Two antennas need a holder at a quadcopter's tail that survives crashes and lets go of neither. Datum: midway between the tops of two rear posts, y backward, z up.

- Posts at x = ±11.5, 6 mm across for the top 7 mm, then 5 mm. A plate lies on them and ends at y = 5. A notch in its middle, 10 to 12 mm wide and open to the back, runs forward to y = −14.5.
- Video antenna, 4 g: a 3.6 mm stem leaning 30° back through y = 16.5, z = 4.3, and running on 14 mm below that point. Its 1.8 mm lead has a plug crimped on, and comes from the front.
- Control antenna, 3 g: a bar 4.5 mm thick and 39 mm long, lying across at y = 24, z = −28.5. Its 3.4 mm feed points forward from the middle.

Pilots replace both by hand. Flight loads are below 1 N, so crashes decide. 2,000 a year, all gripping alike.

Crashes bend antennas, so the holder should bend first. I mould it in flexible polyurethane (TPU), 95 Shore A. A mould repeats the small grip bores across 2,000 a year.

Everything holds by stretch, without screws. Two sleeves, 12 mm long with 5.6 mm bores, go over the 6 mm posts and stretch by 7%. I estimate that each holds 50 N, to be tested. A 3.3 mm bore grips the video stem. A 2 mm slit runs from it right through to the front, so the lead goes in sideways with its plug on.

The control antenna snaps through a 3.8 mm mouth into a 4.3 mm bore. The mouth opens forward and down, with flared lips. Two cheeks beside the feed stop the bar sliding sideways.

The body is hollow from below, which saves material and leaves the leads a way through. Its sides have 1° of draft. The sleeves' lower ends lean 3°, where the mould halves shut on each other.

CAD program (build123d, mm):

```python
"""Tail mount."""

import math
from build123d import *

TAIL_POST_X = 11.5
CORNERS = [(1, -1), (-1, -1), (-1, 1), (1, 1)]  # front left, front right, rear right, rear left
POST_D = 6
TAIL_SLEEVE_D, TAIL_SLEEVE_H, TAIL_W, TAIL_HOLLOW_W, TAIL_BEVEL = 9.2, 12, 24, 14.4, 2.8
TAIL_DRAFT = 1  # degrees a side, so that the part leaves its mould
SHUT_OFF_DRAFT = 3  # under the sleeves, where the mould's halves shut on each other
SLEEVE_BORE = POST_D - 0.4  # stretched by 7%, each sleeve holds about 50 N
TAIL_BACK = [(0, 0), (4.5, 0), (18.5, -8), (22, -14), (26.5, -27)]
TAIL_BELLY = [(21, -27), (15.5, -17), (12.5, -13.5), (8.5, -TAIL_SLEEVE_H), (0, -TAIL_SLEEVE_H)]
TAIL_HOLLOW = [(-6, -3.3), (3.7, -3.5), (16, -10.5), (19, -15.5), (23.5, -28), (23.5, -36), (-6, -36)]
MAST_AT, MAST_LEAN, MAST_BLOCK, MAST_OFFSET = (16.5, 4.3), 30, (10, 9.5, 11), -1
STEM_D = 3.6
STEM_BELOW = 14
COAX_D = 1.8
MAST_BORE, MAST_SLIT = STEM_D - 0.3, COAX_D + 0.2  # the bore grips the stem; the slit runs right through to the front, for its lead
CLIP_AT, CLIP_D, CLIP_L, CLIP_LEAN, CLIP_COLLAR = (24, -28.5), 7.6, 33, 30, (9.5, 4, 11.5)  # collar: diameter, length, place
TEE_D = 4.5
FEED_D = 3.4
FEED_L = 12
CLIP_BORE, CLIP_MOUTH, CLIP_FLARE = TEE_D - 0.2, 3.8, 15  # the lips flare, as a lead-in
CHEEKS_W, CHEEK_GAP = 7.5, FEED_D + 0.9  # two cheeks beside the feed keep the T antenna from sliding; their gap narrows to 0.1 of play
CHEEK = [(13.5, -30.3), (13.5, -26.5), (24, -25), (24, -28), (20, -30.5)]
DOWN = (Align.CENTER, Align.CENTER, Align.MAX)


def pair(x, y):
    return [(x, y), (-x, y)]


def rounded(corners):
    """A face through (x, y, radius) corners."""
    if sum(a[0] * b[1] - b[0] * a[1] for a, b in zip(corners, corners[1:] + corners[:1])) < 0:
        corners = corners[::-1]
    face = Face(Wire.make_polygon([c[:2] for c in corners]))
    for x, y, r in corners:
        if r:
            face = face.fillet_2d(r, [face.vertices().sort_by_distance((x, y, 0))[0]])
    return face


MAST = Pos(0, *MAST_AT) * Rot(-MAST_LEAN, 0, 0)
UNDERSIDE = Pos(0, *TAIL_BELLY[-2]) * Rot(-SHUT_OFF_DRAFT, 0, 0)  # the sleeves' lower ends, drafted to the front
CLIP = Pos(0, *CLIP_AT) * Rot(CLIP_LEAN, 0, 0)  # its mouth opens forward and down


def across(outline, width, narrowing=0):
    """A (y, z) outline as a solid about x = 0; from y = 0 backward it narrows by so many degrees a side."""
    lean = math.tan(math.radians(narrowing))
    with BuildPart() as solid:
        with BuildSketch(Plane.YZ):
            add(rounded([(*p, 0) for p in outline]))
        extrude(amount=width, both=True)
        with BuildSketch():
            Polygon(*[(a * (width / 2 - lean * b * 60), b * 60) for a, b in CORNERS[::-1]], align=None)
        extrude(amount=60, both=True, mode=Mode.INTERSECT)
    return solid.part


def tail_hollow():
    return across(TAIL_HOLLOW, TAIL_HOLLOW_W, TAIL_DRAFT)


def mast_way():
    """The bore for the stem and the slit for its lead."""
    with BuildPart() as way:
        with Locations(MAST):
            Cylinder(MAST_BORE / 2, STEM_BELOW + 3, align=DOWN)
            Box(MAST_SLIT, STEM_BELOW, STEM_BELOW + 3, align=(Align.CENTER, Align.MAX, Align.MAX))
            Cone(MAST_BORE / 2, MAST_BORE / 2 + 0.5, 0.5, align=DOWN)
    return way.part


def clip_way(length=CLIP_L):
    """The bore for the T antenna, and its flared mouth."""
    lip, flare = math.sqrt(CLIP_BORE ** 2 - CLIP_MOUTH ** 2) / 2, math.tan(math.radians(CLIP_FLARE))
    reach = 1.5 * FEED_L
    with BuildPart() as way:
        with BuildSketch(Plane(CLIP * Plane.YZ.location)):
            Circle(CLIP_BORE / 2)
            Polygon((-lip, CLIP_MOUTH / 2), (-CLIP_D / 2, CLIP_MOUTH / 2 + (CLIP_D / 2 - lip) * flare), (-reach, TEE_D / 2 + 0.6),
                    (-reach, -CLIP_MOUTH / 2 - (reach - lip) * flare), (-lip, -CLIP_MOUTH / 2), align=None)
        extrude(amount=length / 2, both=True)
    return way.part


body, hollow = across(TAIL_BACK + TAIL_BELLY, TAIL_W, TAIL_DRAFT), tail_hollow()
cheeks = across(CHEEK, CHEEKS_W, -TAIL_DRAFT) - across(CHEEK, CHEEK_GAP, TAIL_DRAFT)
feed_notch = across([(CLIP_AT[0] + (a - 1) * FEED_L / 2, CLIP_AT[1] + b * (FEED_D / 2 + 0.1)) for a, b in CORNERS], CHEEK_GAP, TAIL_DRAFT)
ways = [mast_way(), clip_way(), feed_notch]
collar_d, collar_l, collar_x = CLIP_COLLAR
with BuildPart() as mount:
    add(body)
    (y0, z0), (y1, z1) = TAIL_BACK[1:3]
    chamfer([mount.edges().sort_by_distance((x, (y0 + y1) / 2, (z0 + z1) / 2))[0] for x in (TAIL_W / 2, -TAIL_W / 2)], TAIL_BEVEL)
    with Locations(pair(TAIL_POST_X, 0)):
        Cylinder(TAIL_SLEEVE_D / 2, TAIL_SLEEVE_H, align=DOWN)
        Hole(SLEEVE_BORE / 2)
    with Locations(UNDERSIDE):
        Box(2 * TAIL_W, TAIL_W, 1, align=(Align.CENTER, Align.MAX, Align.MAX), mode=Mode.SUBTRACT)
    add(hollow, mode=Mode.SUBTRACT)
    add(cheeks)
    with BuildSketch(Plane(MAST)):
        with Locations((0, MAST_OFFSET)):
            RectangleRounded(*MAST_BLOCK[:2], 1.5)
    extrude(amount=-MAST_BLOCK[2], taper=-2 * TAIL_DRAFT)
    with Locations(CLIP):
        Cylinder(CLIP_D / 2, CLIP_L, rotation=(0, 90, 0))
        with Locations(pair(collar_x, 0)):
            Cylinder(collar_d / 2, collar_l, rotation=(0, 90, 0))
    add(ways, mode=Mode.SUBTRACT)

result = mount.part
```
